A 1 kW servo motor drives a robot's elbow by a toothed belt. This part carries the motor on the arm's wall and lets a fitter set the belt tension.

Datum: motor axis and flange face, with y toward the driven pulley.

- Motor: flange 80 mm square, pilot 70 mm and 3 mm high, four M5 clearance holes on a 90 mm circle; 3.7 kg, centred about 60 mm behind the flange face. It hangs through a window 83 mm wide, from y = -42.5 to 42.5.
- Arm wall: level with the flange face, with M5 threads at (-24, 57), (24, 57) and (0, 63).
- Room on the wall: 86 mm wide, from y = -43.5 to 76.5, with corners of 15 mm radius.
- The pulley's rim, 68 mm in diameter, turns from 11 mm above the flange face.
- Belt: pulls up to 240 N along y, 19.5 mm above the flange face, while the motor's peak torque of 7.6 Nm twists the plate about the motor axis; at least 2 mm of adjustment.
- 400 a year.

The plate is held beyond one edge of the window only, so it works as a short cantilever. The belt bends it with 240 N × 19.5 mm = 4.7 Nm. With the arm upright, the motor's weight adds 36 N × 60 mm = 2.2 Nm, which makes 6.9 Nm. Its weakest section runs through the two motor screws nearest that edge, where the pilot's hole and the threads leave about 40 mm of width. At 6 mm thickness that gives 6,900 / 240 = 29 N/mm². Mild steel carries that easily.

A flat piece with holes suits laser cutting: 80 × 113 mm, with a 70.4 mm hole for the motor's pilot. Through this hole the pulley's hub also reaches the motor. Four M5 threads take the motor's screws from behind, so no nuts are needed.

Three slots, 5.5 mm wide, allow 1.5 mm of travel each way along the belt. The fitter pulls the plate back and tightens three screws. At 4 kN each and a friction of 0.1, each screw holds 400 N. The belt's 240 N puts 80 N on each. The motor's torque and, with the arm level, its weight (36 N × 59 mm = 2.1 Nm) twist the plate with 9.7 Nm, which puts 9,700 / 48 = 200 N more on each of the outer two. So these hold 280 N, with a margin of 1.4. The plate is tumbled and zinc plated.

The model, in CadQuery:

```python
"""Arm motor plate."""

import cadquery as cq

# 1 kW motor, for the elbow
MOTOR_SIDE = 80
MOTOR_PCD = 90
MOTOR_SCREW = 5
MOTOR_PILOT = 70

ARM_PLATE = 6
CLEAR = {3: 3.4, 4: 4.5, 5: 5.5, 6: 6.6, 8: 9, 10: 11}
ARM_PLATE_HOLES = [(-24, 57), (24, 57), (0, 63)]  # from the motor's axis

HEIGHT = 113
CORNER_R = 8
CENTRE_Y = 17
SLOT_TRAVEL = 3

plate = (
    cq.Workplane("XY")
    .center(0, CENTRE_Y)
    .rect(MOTOR_SIDE, HEIGHT)
    .extrude(ARM_PLATE)
    .edges("|Z")
    .fillet(CORNER_R)
)

pilot = cq.Workplane("XY").circle((MOTOR_PILOT + 0.4) / 2).extrude(ARM_PLATE)

# Slots let the motor shift to tension its belt.
slots = (
    cq.Workplane("XY")
    .pushPoints(ARM_PLATE_HOLES)
    .slot2D(SLOT_TRAVEL + CLEAR[5], CLEAR[5], 90)
    .extrude(ARM_PLATE)
)

motor_holes = (
    cq.Workplane("XY")
    .polarArray(MOTOR_PCD / 2, 45, 360, 4)
    .circle(MOTOR_SCREW / 2)
    .extrude(ARM_PLATE)
)

result = plate.cut(pilot).cut(slots).cut(motor_holes)
```
